- Closes the tail end of a drone's welded tube cage, over electronics that need air.
- Datum: the centre plane, at the height of the rear beam's axis.
- It lies on the outside of 25 mm tubes and is stitch-welded to them. Two posts stand with their axes 145 mm from the centre plane at 52 mm below the datum, where the wall ends, and 136 mm at 200 mm above it.
- There the tubes turn 39 degrees forward, in a bend of 75 mm radius at their axes. The wall follows them for 175 mm, to a cross bar, where the axes are 131 mm from the centre plane.
- No opening may pass a 10 mm rod. At least a quarter of the pierced field must be open.
- Dust, wet grass and hands; no structural load.
- Two needed a year.

Two flat areas meet at 39 degrees, so one sheet with one fold covers both, and no seam is needed at the corner. I use 1 mm 5052-H32, which folds over a 2 mm radius without cracking and welds to the tubes.

Woven or expanded mesh would need a frame for its cut edges. A laser cuts the openings and leaves a solid rim in the same pass, with no tooling to pay for at two a year. The openings are diamonds, 12 mm across their corners. The largest rod that passes is 8.5 mm. At a staggered 22 mm pitch they open 30% of the field and leave 7 mm webs.

No diamond has its centre within 14 mm of the edge, so the stitch welds land on whole metal. A band along the fold is also left solid, since holes there would distort the bend. The tubes bend more gently than the sheet, which stands 5 mm off them at the fold. That gap stops a 10 mm rod, but it is too wide to weld, so the stitches keep 30 mm away from the fold. The outline follows the narrowing tubes and runs 3 mm past their axes, to give the weld an edge.

The part in build123d (millimetres):

```python
"""Tail mesh. The origin is the datum, on the wall's inner face; Y points up and Z out at the tail."""

import functools
import math
from collections import namedtuple
from build123d import *

TUBE_D = 25
BEAM_D = 40
BEAM_X = 935
BEAM_Z = 590
POST_X = BEAM_X + (BEAM_D - TUBE_D) / 2  # posts stand flush with the beams
SIDE_Y = 143
LEAN = 2
CORNER = {1: 112, -1: 200}  # where the roof meets the posts
SLOPE = {1: 29, -1: 51}
HOOP_HEAD = {1: 375, -1: 140}  # up the roof from its corner
BROW_GAP = 35  # from a hoop brace to the brow bar
CHIN_BAR = {1: -115, -1: -52}
K_FACTOR = 0.43
MESH_T, MESH_R, MESH_LAP, MESH_RIM, MESH_BAND = 1, 2, 3, 14, 12
MESH_PITCH, MESH_EYE = 22, 12  # staggered diamond eyes
MESH_NOTCH = (124, 76)
X, Y, Z = Vector(1, 0, 0), Vector(0, 1, 0), Vector(0, 0, 1)


def sin(angle):
    return math.sin(math.radians(angle))


def cos(angle):
    return math.cos(math.radians(angle))


def side_plane(side):
    return Plane((0, side * SIDE_Y, BEAM_Z), x_dir=X, z_dir=(0, -cos(LEAN), -side * sin(LEAN)))


def on_frame(x, height):
    return side_plane(1).from_local_coords((x, height, 0))


def on_roof(end, run):
    return on_frame(end * (POST_X - run * cos(SLOPE[end])), CORNER[end] + run * sin(SLOPE[end]))


def roof_way(end):
    return on_roof(end, 1) - on_roof(end, 0)


Fold = namedtuple("Fold", "point way angle")  # where the bend starts in the flat; the flange lies left of way and rises by angle
Blank = namedtuple("Blank", "face eyes folds t r")  # face: the flat without its mesh eyes


def allowance(fold, t, r):
    return math.radians(abs(fold.angle)) * (r + K_FACTOR * t)


def fold_axis(fold, t, r):
    return Axis(fold.point + Z * (t + r if fold.angle > 0 else -r), fold.way)


def flange_place(fold, t, r):
    """Carries the flange from the flat to where it stands."""
    axis = fold_axis(fold, t, r)
    return Pos(axis.position) * Location((0, 0, 0), tuple(fold.way), fold.angle) * Pos(-axis.position - Z.cross(fold.way) * allowance(fold, t, r))


def eye_corners(x, y):
    return [(x + MESH_EYE / 2, y), (x, y + MESH_EYE / 2), (x - MESH_EYE / 2, y), (x, y - MESH_EYE / 2)]


def pierced(face, eyes):
    """The face with those of the mesh eyes that lie on it."""
    return face.make_holes([Wire.make_polygon(eye_corners(*eye)) for eye in eyes if face.is_inside(eye)]) if eyes else face


def crease(plane, point, normal, toward):
    """The fold from the wall that lies in plane down to the one with this point and normal; toward is a point of that flange."""
    origin, tilt = plane.to_local_coords(point), plane.to_local_coords(plane.origin + normal)
    left, angle = Vector(tilt.X, tilt.Y).normalized(), Z.get_angle(tilt)
    sharp = left * (origin.dot(tilt) / left.dot(tilt))
    assert (plane.to_local_coords(toward) - sharp).dot(left) > 0
    return Fold(sharp - left * (MESH_R * sin(angle / 2) / cos(angle / 2)), left.cross(Z), -angle)


def unfolded(plane, point, fold=None):
    """Where a point behind the wall lies in the flat."""
    local = Pos(plane.to_local_coords(point))
    flat = (flange_place(fold, MESH_T, MESH_R).inverse() * local if fold else local).position
    return Vector(flat.X, flat.Y)


def mesh_blank(outline, folds, notch=None):
    with BuildSketch() as flat:
        with BuildLine():
            Polyline(*outline, close=True)
        make_face()
        offset(amount=MESH_LAP, kind=Kind.INTERSECTION)
        if notch:
            with Locations(notch):
                RectangleRounded(*MESH_NOTCH, MESH_NOTCH[1] / 3, mode=Mode.SUBTRACT)
    face = flat.face()
    box, rim = face.bounding_box(), face.outer_wire()
    columns, rows = (range(math.floor(2 * a / MESH_PITCH), math.ceil(2 * b / MESH_PITCH)) for a, b in ((box.min.X, box.max.X), (box.min.Y, box.max.Y)))
    spots = [Vector(i, j) * MESH_PITCH / 2 for j in rows for i in columns if (i + j) % 2 == 0]
    spots = [p for p in spots if all(abs((p - fold.point).cross(fold.way).Z) > MESH_BAND for fold in folds) and face.is_inside(p)]
    return Blank(face, [(p.X, p.Y) for p in spots if rim.distance_to(p) > MESH_RIM], folds, MESH_T, MESH_R)


def end_mesh_plane(end):
    return Plane((end * (POST_X + TUBE_D / 2), 0, BEAM_Z), x_dir=Y * end, z_dir=X * end)


@functools.cache
def end_mesh_blank(end):
    plane, brow = end_mesh_plane(end), on_roof(end, HOOP_HEAD[end] + BROW_GAP)
    normal = roof_way(end).cross(Y).normalized() * -end
    fold = crease(plane, brow + normal * TUBE_D / 2, normal, brow)
    chin, brow = unfolded(plane, on_frame(end * POST_X, CHIN_BAR[end])), unfolded(plane, brow, fold)
    half = [(abs(chin.X), chin.Y), (on_roof(end, 0).Y, fold.point.Y), (abs(brow.X), brow.Y)]
    return mesh_blank(half + [(-x, y) for x, y in reversed(half)], [fold])


blank = end_mesh_blank(-1)

face, eyes, folds, t, r = blank
base = face
with BuildPart() as sheet:
    for fold in folds:
        left = Z.cross(fold.way)
        start = Plane(fold.point, x_dir=fold.way, z_dir=left)
        base = base.split(start, Keep.BOTTOM)
        flange = face.split(start.offset(allowance(fold, t, r)), Keep.TOP)
        seam = flange.edges().sort_by(Axis(fold.point, left))[0].moved(Pos(-left * allowance(fold, t, r)))
        revolve(Face.extrude(seam, Z * t), fold_axis(fold, t, r), fold.angle)
        add(Solid.extrude(pierced(flange, eyes), Z * t).moved(flange_place(fold, t, r)))
    extrude(pierced(base, eyes), t, dir=Z)

result = sheet.part
```
